- Hinge pin between an air cylinder's fork and the lever of a hold-down arm.
- Fork: 44 mm wide over its cheeks, each 11.8 mm thick, with a reamed 20 mm hole through both.
- Lever: 20 mm thick, hole 20 mm, in the fork's 20.4 mm slot. It rocks about 66 degrees on the pin, and the cheeks must never be drawn in against it.
- Load: 3.0 kN, square to the pin, reversing with each stroke.
- The pin must stay in by itself and come out with hand tools when the cylinder is changed.
- Both sides of the fork are open. The place is indoors and gets little care.
- Yearly need: 120.

The lever has only 0.4 mm of play in its slot, so a plain bolt through the fork would squeeze the cheeks onto it. This pin is a shoulder bolt instead. Its shank is exactly as long as the fork is wide, 44 mm. The washer under the nut lands on the shank's end, so the nut can be tightened without closing the cheeks.

The shank is 19.95 mm and slides into the reamed 20 mm holes. Bending is 1508 N × 11.1 mm = 16.7 N m, which gives 21 MPa in C45.

Beyond the shoulder comes a 3 mm relief, 9.4 mm across, and then 15 mm of M12. The relief lets the thread run out before the shoulder, and the washer covers most of it. That length takes a washer and a self-locking nut.

It is turned from 30 mm hexagon bar, so the 9 mm head needs no milling. Only the head is painted, because the shank has to fit.

The part in CadQuery (millimetres):

```python
"""Fork pin."""

from math import cos, radians

import cadquery as cq

FORK_SIDE = 44


def turned(*profile):
    """Revolves a profile of (diameter, z) corners about z."""
    points = [(d / 2, z) for d, z in profile]
    return cq.Workplane("XZ").polyline(points).close().revolve(360, (0, 0), (0, 1))


def hexagon(flats, z0, z1):
    return cq.Workplane("XY", origin=(0, 0, z0)).polygon(6, flats / cos(radians(30))).extrude(z1 - z0)


def hex_head(flats, z0, z1):
    """A chamfered hexagon, as a piece's first feature."""
    edge = 0.08 * flats
    return hexagon(flats, z0, z1).intersect(
        turned((0, z0), (0.98 * flats, z0), (1.18 * flats, z0 + edge), (1.18 * flats, z1 - edge), (0.98 * flats, z1), (0, z1))
    )


FORK_PIN = (20, FORK_SIDE, 30)
CLEVIS_RELIEF = 9.4


def clevis_thread(grip):
    return 12, 1.75, -grip / 2 - 18, -grip / 2 - 3


def clevis_pin(d, grip, flats):
    """A shoulder bolt as long as its clevis is wide: the nut nips the cheeks, and the shoulder keeps them from closing."""
    (screw, _, tip, neck), end = clevis_thread(grip), -grip / 2
    shank = turned((0, tip), (screw - 2.4, tip), (screw, tip + 1.2), (screw, neck), (CLEVIS_RELIEF, neck), (CLEVIS_RELIEF, end),
                   (d - 0.8, end), (d - 0.05, end + 0.8), (d - 0.05, -end), (0, -end))
    return hex_head(flats, -end, 9 - end).union(shank)


result = clevis_pin(*FORK_PIN)
```
